100 of these sheets make up the 50 mm long magnetic core of a servo motor's rotor, in two stacks of 50. We need 2,000,000 a year.

1. Shaft: knurled seat of 36.08 mm, with one keyway 6 mm wide and 2 mm deep.
2. Each stack carries eight magnets, evenly spaced, 21 mm wide with parallel sides. Their curved inner faces have a radius of 34.55 mm, which includes 0.05 mm for glue.
3. The sheet must space the magnets while they are glued.
4. The rear stack's magnets stand 7.5° round from the front stack's, to cancel cogging. Both stacks use the same keyway.
5. One sheet for both stacks: the press frees one piece a stroke and we want one die.
6. The core passes on 21.6 N m, about 0.22 N m a sheet.

A hundred sheets in 50 mm are 0.5 mm each, a stock gauge of electrical steel. At two million a year they are stamped, from strip with bonding varnish, so each stack leaves the die solid.

The disc is 69 mm across, which leaves the 0.05 mm for glue under the magnets. Eight ribs, 5.4 mm wide and 1 mm high, stand between them with about 0.2 mm of play a side.

The 36 mm bore grips the knurl by 0.08 mm. An inward key, 5.9 mm wide and 1.6 mm high, sets the angle with 0.1 mm of play in the keyway and clears its floor.

The key does not lie on a pole's centre but 3.75° off it. Turned over, a stack has its poles 3.75° to the other side, and the difference is the 7.5° wanted. One die therefore serves both stacks.

The model, in CadQuery:

```python
"""Rotor lamination."""

import math
import cadquery as cq

SHEET = 0.5
TEETH = 12
KEY_PLAY = 0.1
POLES = 8
ROTOR_CORE_D = 69
ROTOR_BORE = 36
RIB_W, RIB_H, RIB_R = 5.4, 1, 0.3
SKEW = 180 / math.lcm(TEETH, POLES)
ROTOR_KEY_W = 6
ROTOR_KEY_H = 1.6


def rotor_bore():
    """The bore, with the key on +X."""
    key = (
        cq.Workplane("XY")
        .center(ROTOR_BORE / 2, 0)
        .rect(2 * ROTOR_KEY_H, ROTOR_KEY_W - KEY_PLAY)
        .extrude(SHEET)
        .edges("|Z")
        .fillet(RIB_R)
    )
    return cq.Workplane("XY").circle(ROTOR_BORE / 2).extrude(SHEET).cut(key)


# ribs space the magnets
ribs = (
    cq.Workplane("XY")
    .polarArray(ROTOR_CORE_D / 2, 180 / POLES - SKEW / 2, 360, POLES)
    .rect(2 * RIB_H, RIB_W)
    .extrude(SHEET)
    .edges("|Z")
    .fillet(RIB_R)
)

lamination = (
    cq.Workplane("XY")
    .circle(ROTOR_CORE_D / 2)
    .extrude(SHEET)
    .union(ribs)
    .cut(rotor_bore())
)

result = lamination
```
